The owner of a pool cleaner undoes this nut, with wet hands and no tools, to lift out the valve cassette.

- Datum: the face on which the nut presses, heights up the tube.
- Below: a washer, 45.2 mm inside and 56.4 mm outside, at 0.
- Around it: the frame's collar, with a right-hand thread of 4 mm pitch and 30° flanks, 60.4 mm across its root and 57.6 mm at its crests. The collar's top face is at 14 mm, from 61 to 63.6 mm across.
- Through it: the cassette's neck, 44 mm, up to 25 mm; above that a 39 mm pipe.
- The clamping depth must be the same however hard it is tightened.
- Load: 100 N upward from the washer, besides the clamping force.
- Sand, sun and pool water. 30,000 a year.

Clamping depth can't be left to the owner's grip, so a rim 63.2 mm across lands on the collar's top when the foot is 14 mm below it. From there, more torque only loads the rim.

The thread is 2.5 turns, 1.4 mm high on a 57 mm root. Its crests clear the collar by 0.3 mm for sand. Over a root about 2.6 mm wide, 100 N shears it at about 0.1 MPa.

Above the rim the nut narrows to its top at 36 mm, with twelve round ribs, 1.8 mm proud, for wet fingers. It is hollow, with walls of about 2.5 mm, and clears the neck. The 39.5 mm bore runs freely on the pipe.

ASA stands the sun. It is injection moulded; two jaws form the skirt and the male thread, so nothing has to be unscrewed.

The model, in FreeCAD:

```python
"""Hand nut."""

import math
import FreeCAD as App
import Part
from FreeCAD import Vector

CORE_DRAFT = 0.55                       # degrees, in bores
FIT = 0.25                              # running play between mouldings
SHOULDER_AT = 247.5
COLLAR_TOP_AT = 263
HAND_NUT_TOP_AT = 285
PIPE_D = 39
NUT_WASHER_T = 1.5
PITCH = 4
THREAD_H = 1.4
CREST_W = 1
FLANK = 30
RUN_OUT = 15                            # degrees, over which the end of a thread sinks into its wall
HAND_ROOT_R, HAND_TURNS = 28.5, 2.5
GRIPS = 12
NUT_RIM_R = 31.6                        # the rim lands on the collar's top, which fixes the clamping depth
HAND_NUT_R, HAND_NUT_TOP_R, HAND_NUT_WALL, HAND_RIB = 29, 24.2, 2.6, 1.8
HAND_NUT_AT = SHOULDER_AT + NUT_WASHER_T
HAND_THREAD_Z = 2

X_AXIS, Z_AXIS = Vector(1, 0, 0), Vector(0, 0, 1)


def taper(length, angle=CORE_DRAFT):
    return length * math.tan(math.radians(angle))


def corners(points):
    """A closed wire through (x, y) or (x, y, corner radius)."""
    places = [Vector(p[0], p[1], 0) for p in points]
    starts, ends, arcs = [], [], []
    for i, place in enumerate(places):
        radius = points[i][2] if len(points[i]) > 2 else 0
        if radius > 0:
            back = (places[i - 1] - place).normalize()
            ahead = (places[(i + 1) % len(places)] - place).normalize()
            half = back.getAngle(ahead) / 2
            reach = radius / math.tan(half)
            start, end = place + back * reach, place + ahead * reach
            middle = place + (back + ahead).normalize() * (radius / math.sin(half) - radius)
            arcs.append(Part.Arc(start, middle, end).toShape())
        else:
            start = end = place
            arcs.append(None)
        starts.append(start)
        ends.append(end)
    edges = []
    for i, arc in enumerate(arcs):
        if arc:
            edges.append(arc)
        edges.append(Part.LineSegment(ends[i], starts[(i + 1) % len(starts)]).toShape())
    return Part.Wire(edges)


def turned(profile):
    """A body of revolution about Z through (r, z) or (r, z, corner radius)."""
    outline = corners(profile).rotated(Vector(), X_AXIS, 90)
    return Part.Face(outline).revolve(Vector(), Z_AXIS, 360)


def thread(wall_r, height, z, angle, turns):
    """A ridge that stands on a round wall, inward if its height is negative, and climbs from z and that angle."""
    def section(turned_by, high):
        sunk = math.copysign(0.6, height)
        crest, foot = CREST_W / 2, CREST_W / 2 + taper(abs(high + sunk), FLANK)
        outline = corners([(wall_r - sunk, -foot), (wall_r + high, -crest), (wall_r + high, crest), (wall_r - sunk, foot)])
        outline.Placement = App.Placement(Vector(0, 0, z + PITCH * turned_by / 360),
                                          App.Rotation(Z_AXIS, angle + turned_by) * App.Rotation(X_AXIS, 90))
        return outline

    pieces = []
    for k in range(round(2 * turns)):
        path = Part.Wire(Part.makeHelix(PITCH, PITCH / 2, wall_r))
        path.Placement = App.Placement(Vector(0, 0, z + k * PITCH / 2), App.Rotation(Z_AXIS, angle + 180 * k))
        pieces.append(path.makePipeShell([section(180 * k, height)], True, True))
    for end, way in ((0, -1), (360 * turns, 1)):
        pieces.append(Part.makeLoft([section(end, height), section(end + way * RUN_OUT, -height / 10)], True, True))
    return pieces[0].multiFuse(pieces[1:]).removeSplitter()


def male_thread(root_r, z, turns):
    return thread(root_r, THREAD_H, z, 90, turns)


def rib(foot, head, foot_h, head_h, flat=0):
    """A grip rib from (r, z) to (r, z), standing foot_h and head_h proud; its crest is round, or so wide and flat."""
    sections = []
    for (r, z), high in ((foot, foot_h), (head, head_h)):
        crest = [(r + high, -flat / 2, 0.8), (r + high, flat / 2, 0.8)] if flat else [(r + high + 0.6, 0, 1.2)]
        outline = corners([(r - 1, -high - 1.8 - flat / 4), *crest, (r - 1, high + 1.8 + flat / 4)])
        sections.append(outline.translated(Vector(0, 0, z)))
    return Part.makeLoft(sections, True, True)


rim, top = COLLAR_TOP_AT - HAND_NUT_AT, HAND_NUT_TOP_AT - HAND_NUT_AT
root, bore = HAND_ROOT_R, PIPE_D / 2 + FIT
nut = turned([(0, 0), (root - 0.4, 0), (root, 0.4), (root, rim), (NUT_RIM_R, rim), (NUT_RIM_R, rim + 1.8, 0.6),
              (HAND_NUT_R, rim + 2.4), (HAND_NUT_TOP_R, top, 1.2), (0, top)])
grip = rib((HAND_NUT_R, rim + 1.2), (HAND_NUT_TOP_R + 0.1, top - 0.6), HAND_RIB, HAND_RIB)
nut = nut.multiFuse([grip.rotated(Vector(), Z_AXIS, 360 * k / GRIPS) for k in range(GRIPS)]).removeSplitter()
nut = nut.cut(turned([(0, 0), (root - 2.3, 0), (root - 2.5, rim + 2, 5), (HAND_NUT_TOP_R - HAND_NUT_WALL + 0.5, top - HAND_NUT_WALL, 1),
                      (bore + 0.6, top - HAND_NUT_WALL), (bore, top - HAND_NUT_WALL + 0.6), (bore, top - 0.5), (bore + 0.5, top), (0, top)]))
nut = nut.fuse(male_thread(root, HAND_THREAD_Z, HAND_TURNS)).removeSplitter()

result = nut
Part.show(result)
```
